- Job: closes the output end of a servo motor, carries its front bearing and bolts the motor to a machine.
- Datum: mounting face, x = 0, positive into the motor.
- Machine: pilot 50 h6, 2.5 mm ahead of the face; four M5 threads on a 65 mm circle, at 45 degrees to the tie bolts.
- Bearing 15 x 32 x 9 mm from x = 5.5, with a 31 mm wave washer in the 1 mm ahead of it. Shaft seal 24 mm across and 5 mm wide ahead of that.
- Steel yoke tube, bore 72 and outside 79 mm, starts at x = 25.5; sealed with 1 mm O-ring cord. Magnets inside it start at x = 30.5.
- Four M4 tie bolts on a 63 mm circle, heads 7 mm across, seated at x = 8.
- A 1.5 mm pin stands 7 mm out of the yoke on a 75.5 mm circle.
- The winding, 53 mm across, reaches forward to x = 21.
- Loads: 192 N across the bearing, up to 3.2 N m of reaction when the brake holds.
- Splash water; low mass; 1,200 a year.

The bearing load is small, so low mass and true seats decide the shape. I turn the housing from a slug of 6061-T6; 1,200 a year does not carry a casting die.

The bearing bore opens to the rear. A 1.7 mm web with a 17 mm hole separates washer and seal. A spigot of 71.94 mm, 4.5 mm long, enters the yoke. Its O-ring groove lies near the shoulder and leaves 2.2 mm of plain land to centre the joint.

The M5 holes are drilled 13.5 mm deep, measured to the drill's tip, and stop 1.5 mm short of the inner room, so no water enters along a screw. The model draws their ends flat, but a 4.2 mm drill taken to full diameter at 13.5 mm would leave only 0.2 mm. Measured to the tip, 12.2 mm is at full diameter, enough for 11 mm of thread cut with a bottoming tap. Tie bolt heads sink into 8 mm deep seats and stay clear of the machine. Their holes run on into the inner room, so the heads must be bedded in a silicone-free sealant to keep splash water out.

Four curved pockets, 10 mm wide and 11 mm deep, take out metal between bearing and mounting threads. They leave 2 mm of wall on either side. The pin's hole is 1.8 mm, so it clocks the yoke without fighting the spigot.

The model, in CadQuery:

```python
"""Front housing, built along z, which is the brief's x: 0 at the mounting face, positive into the motor."""

import math
import cadquery as cq

FRONT_D, FRONT_L = 78.5, 25.5
EDGE = 0.3
LEAD_IN = 0.5
POLES = 4
POLE_ANGLES = [45 + 360 / POLES * k for k in range(POLES)]
SPIGOT_PLAY = 0.06
SLIP = 0.01
PITCH = {3: 0.5, 4: 0.7, 5: 0.8}  # ISO metric coarse
CLEARANCE = {3: 3.4, 4: 4.5}  # ISO 273 medium
PILOT_D, PILOT_L = 50, 2.5
MOUNT_M, MOUNT_CIRCLE, MOUNT_THREAD, MOUNT_DRILL = 5, 65, 11, 13.5
YOKE_BORE, ROOM_D, SPIGOT_L = 72, 68, 4.5  # each spigot centres on 2.2 of plain land ahead of its groove
O_GROOVE_DEPTH = 0.8
O_GROOVE_W = 1.4
O_GROOVE_AT = 0.6
SEAL_D = 24
SEAL_SEAT = 5.3
WEB_T = 1.7
WEB_HOLE = 17
TIE_BOLT_M = 4
TIE_BOLT_CIRCLE = 63
BOLT_SEAT_D = 8
BOLT_SEAT_DEPTH = 8
GAP_ANGLES = [a - 45 for a in POLE_ANGLES]  # between the magnets
PIN_L = 10
PIN_IN = 3
PIN_HOLE = 1.8
PIN_CIRCLE = 75.5
PIN_ANGLE = 270
PIN_ROOM = 0.5
FRONT_POCKET, FRONT_POCKET_DEPTH = (23, 56, 10), 11  # radius, arc and width
FRONT_BEARING = (15, 32, 9, 20.4)  # 6002, floating
WAVE_GAP = 1
X_SEAL_FLOOR = SEAL_SEAT - PILOT_L
X_WAVE = X_SEAL_FLOOR + WEB_T
X_FRONT_BEARING = X_WAVE + WAVE_GAP
X_COLLAR = X_FRONT_BEARING + FRONT_BEARING[2]
X_FRONT_ROOM = X_COLLAR + 0.5


def polar(r, angle):
    return r * math.cos(math.radians(angle)), r * math.sin(math.radians(angle))


def circle_of(diameter, angles):
    return [polar(diameter / 2, a) for a in angles]


def broken(corners):
    """Corners (diameter, z) or (diameter, z, chamfer) of a turned piece as points (radius, z)."""
    plain = [cq.Vector(c[0] / 2, c[1]) for c in corners]
    points = []
    for k, (corner, here) in enumerate(zip(corners, plain)):
        neighbours = (plain[k - 1], plain[(k + 1) % len(plain)])
        points += [here + (n - here).normalized() * corner[2] for n in neighbours] if len(corner) > 2 else [here]
    return [(p.x, p.y) for p in points]


def turned(corners):
    return cq.Workplane("XZ").polyline(broken(corners)).close().revolve(360, (0, 0), (0, 1))


def axial_holes(circle, angles, diameter, z0, z1):
    return (
        cq.Workplane("XY", origin=(0, 0, min(z0, z1)))
        .pushPoints(circle_of(circle, angles))
        .circle(diameter / 2)
        .extrude(abs(z1 - z0))
    )


def kidneys(z, depth, angles, radius, arc, width):
    """Pockets between ribs or bosses."""
    inner, outer = radius - width / 2, radius + width / 2
    pockets = cq.Workplane("XY", origin=(0, 0, z))
    for angle in angles:
        start, end = angle - arc / 2, angle + arc / 2
        pockets = (
            pockets.moveTo(*polar(inner, start))
            .threePointArc(polar(inner, angle), polar(inner, end))
            .tangentArcPoint(polar(outer, end), relative=False)
            .threePointArc(polar(outer, angle), polar(outer, start))
            .tangentArcPoint(polar(inner, start), relative=False)
            .close()
        )
    return pockets.extrude(-depth)


def groove_ends(shoulder, way=1):
    """Of the O-ring's groove in a spigot."""
    return shoulder + way * O_GROOVE_AT, shoulder + way * (O_GROOVE_AT + O_GROOVE_W)


def o_groove(bore, ends):
    z0, z1 = ends
    floor = bore - 2 * O_GROOVE_DEPTH
    return turned([(floor, z0), (bore, z0), (bore, z1), (floor, z1)])


SPIGOT_D = YOKE_BORE - SPIGOT_PLAY
FRONT_HOUSING = [
    (SEAL_D, -PILOT_L, LEAD_IN), (PILOT_D - SLIP, -PILOT_L, LEAD_IN), (PILOT_D - SLIP, 0), (FRONT_D, 0, LEAD_IN), (FRONT_D, FRONT_L, EDGE),
    (SPIGOT_D, FRONT_L), (SPIGOT_D, FRONT_L + SPIGOT_L, EDGE), (ROOM_D, FRONT_L + SPIGOT_L, EDGE), (ROOM_D, X_FRONT_ROOM),
    (FRONT_BEARING[1], X_FRONT_ROOM, LEAD_IN), (FRONT_BEARING[1], X_WAVE), (WEB_HOLE, X_WAVE), (WEB_HOLE, X_SEAL_FLOOR), (SEAL_D, X_SEAL_FLOOR)]
FRONT_GROOVE = groove_ends(FRONT_L)
FRONT_PIN_DEPTH = PIN_L - PIN_IN + PIN_ROOM


def is_mount_mouth(edge):
    return edge.geomType() == "CIRCLE" and abs(edge.Center().z) < 1e-4 and abs(edge.radius() - MOUNT_M / 2) < 1e-4


result = (
    turned(FRONT_HOUSING)
    .cut(o_groove(YOKE_BORE, FRONT_GROOVE))
    .cut(kidneys(X_FRONT_ROOM, FRONT_POCKET_DEPTH, POLE_ANGLES, *FRONT_POCKET))
    .cut(axial_holes(MOUNT_CIRCLE, POLE_ANGLES, MOUNT_M, 0, MOUNT_THREAD))
    .cut(axial_holes(MOUNT_CIRCLE, POLE_ANGLES, MOUNT_M - PITCH[MOUNT_M], 0, MOUNT_DRILL))
    .edges()
    .filter(is_mount_mouth)
    .chamfer(EDGE)
    .cut(axial_holes(TIE_BOLT_CIRCLE, GAP_ANGLES, CLEARANCE[TIE_BOLT_M], 0, X_FRONT_ROOM))
    .cut(axial_holes(TIE_BOLT_CIRCLE, GAP_ANGLES, BOLT_SEAT_D, 0, BOLT_SEAT_DEPTH))
    .cut(axial_holes(PIN_CIRCLE, [PIN_ANGLE], PIN_HOLE, FRONT_L, FRONT_L - FRONT_PIN_DEPTH))
)
```
